- The end of a rover's welded frame: it holds the bearing cartridge on which an axle rolls.
- Datum: the roll axis, horizontal and lengthwise.
- Cartridge: 75.95 outside over 100 of length, with a 100 flange against the rear face. Four M6 screws on an 88 circle, at 45°, hold the flange.
- Two frame rails, 100 high, join the sides, 50 either side of the axis. Their undersides lie 70 below it.
- Stop blocks sit on the front face. An arm turns 3 ahead of that face.
- A cable clip with an M5 screw sits on each side, 40 above the axis and 25 ahead of the rear face.
- Loads: 971 N up at 105 ahead of the front face; 796 N m about the axis, through the stop blocks.
- The finished frame can't be bored, and welding will pull it.
- Two a year.

Since no bore can be cut after welding, the hole must forgive distortion. I saw 125 mm of 100 x 100 x 6 square tube in 6061 and stand it on end, so that its walls give the front, rear and side faces ready made.

Both the front and rear walls are bored to 76.5 before welding. Round the 75.95 cartridge that leaves 0.27 all round, which is filled with epoxy while a gauge holds the cartridge true.

The tube's lower end is flush with the rails, 70 below the axis; its upper end is 55 above, which leaves nearly 17 of wall over the bore. The 6 mm wall takes the threads directly: four M6 in the rear face, with 2.75 of metal between thread and bore, and one M5 in each side for the clips.

The model, in build123d:

```python
"""Nose box. Stands on its end, with the origin in the tube's middle: X is up, Y points to the front face, and the roll axis runs along Y at X = 7.5. It is bored wide before welding, and the cartridge is bedded in it with epoxy, to a gauge."""

from math import cos, radians, sin, tan
from build123d import *

WHEELBASE = 1910
WHEEL_R = 330
DROP = 120
PIVOT_X, PIVOT_Z = WHEELBASE / 2, WHEEL_R + DROP
ROLL_END = -211
CARTRIDGE_BED = 76.5
CARTRIDGE_PCD = 88
POT_REACH = 16
NOSE_X = 850
NOSE_BOX = 100
NOSE_WALL = 6
NOSE_TOP = 505
BELLY = 380
CLIP_X, CLIP_Z = 775, 490
DOWN = (Align.CENTER, Align.CENTER, Align.MAX)
CUT = Mode.SUBTRACT
SIDES = (-1, 1)
FLIP = Rot(180, 0, 0)


def sind(angle):
    return sin(radians(angle))


def cosd(angle):
    return cos(radians(angle))


def tand(angle):
    return tan(radians(angle))


def facing(origin, z, x=None):
    """A place whose z axis, and x axis if given, point that way."""
    return Plane(origin=origin, z_dir=z, x_dir=x).location


def ring(pcd, count, z=0, start=0, down=False):
    """Places evenly spaced on a bolt circle."""
    return [Rot(0, 0, start + 360 * k / count) * Pos(pcd / 2, 0, z) * (FLIP if down else Pos()) for k in range(count)]


def on(at, places):
    """Places on a piece, as seen from what carries the piece."""
    return [at * place for place in places]


def within(at, places):
    """Places as seen from the piece that lies at `at`."""
    return on(at.inverse(), places)


def drilled(places, d, depth):
    """Holes that go down from the places."""
    with Locations(*places):
        Cylinder(d / 2, depth, align=DOWN, mode=CUT)


def tube(length, width, height, wall, mitres=(0, 0)):
    """Rectangular tube along X, centred, its width along Y; a mitre lengthens the +y side at the end and shortens it at the start."""
    extra = width * max(abs(tand(m)) for m in mitres)
    Box(length + 2 * extra, width, height)
    Box(length + 2 * extra, width - 2 * wall, height - 2 * wall, mode=CUT)
    for side, mitre in zip(SIDES, mitres):
        if extra:
            split(bisect_by=Plane((side * length / 2, 0, 0), z_dir=(-side * cosd(mitre), side * sind(mitre), 0)))


ROLL = facing((PIVOT_X, 0, PIVOT_Z), (1, 0, 0), (0, 1, 0))  # z along the roll axis, y up
SENSOR_FACE = ROLL_END - POT_REACH
CARTRIDGE_BOLTS = ring(CARTRIDGE_PCD, 4, SENSOR_FACE, 45, down=True)
CABLE_CLIPS = [facing((CLIP_X, side * NOSE_BOX / 2, CLIP_Z), (0, side, 0), (0, 0, -1)) for side in SIDES]
NOSE = facing((NOSE_X - NOSE_BOX / 2, 0, (NOSE_TOP + BELLY) / 2), (0, 1, 0), (0, 0, 1))

with BuildPart() as box:
    tube(NOSE_TOP - BELLY, NOSE_BOX, NOSE_BOX, NOSE_WALL)
    drilled(within(NOSE, [ROLL]), CARTRIDGE_BED, PIVOT_X)
    drilled(within(NOSE, on(ROLL, CARTRIDGE_BOLTS)), 6, 35)
    drilled(within(NOSE, CABLE_CLIPS), 5, NOSE_WALL)

result = box.part
```
